Please design the cross member between chassis and body of a picking robot. Five identical ones lie across the robot, 250 a year in all.

Take the chassis top as z = 0 and the robot's centre line as y = 0. The body's floor lies at z = 20, and the body is 550 mm wide. At the three middle positions, M8 screws at y = ±128 come down from the arm's frame, through floor and cross member, into the chassis. They must stay tight: the arm tilts with up to 157 N m, about 200 N per screw on top of the clamp force. M6 screws at y = ±256 fasten the body's shell from above, with no access from below.

The robot has a mass limit and works in humid air.

A box section fills the 20 mm gap at little weight. I use 40 x 20 x 3 mm in 6061-T6, sawn to the full 550 mm. One weighs about 0.5 kg, where the same section in steel would weigh 1.4. It is anodised against the humid air.

The M8 screws would squash a hollow section and then work loose. So each 9 mm hole is opened to 16.5 mm in the top wall only. A spacer of 16 mm drops in, stands on the lower wall and ends flush with the top, and the clamp force runs through it.

At y = ±256 a 9 mm hole in the top wall takes an M6 rivet nut, as nobody can hold a loose nut there. All five get the same holes, though the two end ones have no M8 screws, so there is one part to saw, drill and stock.

The part in CadQuery (millimetres):

```python
"""Rail, the cross member. z = 0 is the middle of its height, 10 mm above the chassis top."""

import cadquery as cq

CLEAR = {3: 3.4, 4: 4.5, 5: 5.5, 6: 6.6, 8: 9, 10: 11}
RIVET_NUT = (9, 12, 3)
RAIL = (40, 20, 3)
RAIL_LENGTH = 550
FRAME_BOLT_Y, RAIL_SCREW_Y = 128, 256
RAIL_SLEEVE = (9, 16, RAIL[1] - RAIL[2])  # takes the frame bolts' squeeze off the tube

w, h, wall = RAIL
result = (
    cq.Workplane("XZ")
    .rect(w, h)
    .rect(w - 2 * wall, h - 2 * wall)
    .extrude(RAIL_LENGTH / 2, both=True)
    .faces(">Z")
    .workplane(origin=(0, 0, h / 2))
    .pushPoints([(0, -FRAME_BOLT_Y), (0, FRAME_BOLT_Y)])
    .cboreHole(CLEAR[8], RAIL_SLEEVE[1] + 0.5, wall)
    .faces(">Z")
    .workplane(origin=(0, 0, h / 2))
    .pushPoints([(0, -RAIL_SCREW_Y), (0, RAIL_SCREW_Y)])
    .hole(RIVET_NUT[0], wall)
)
```
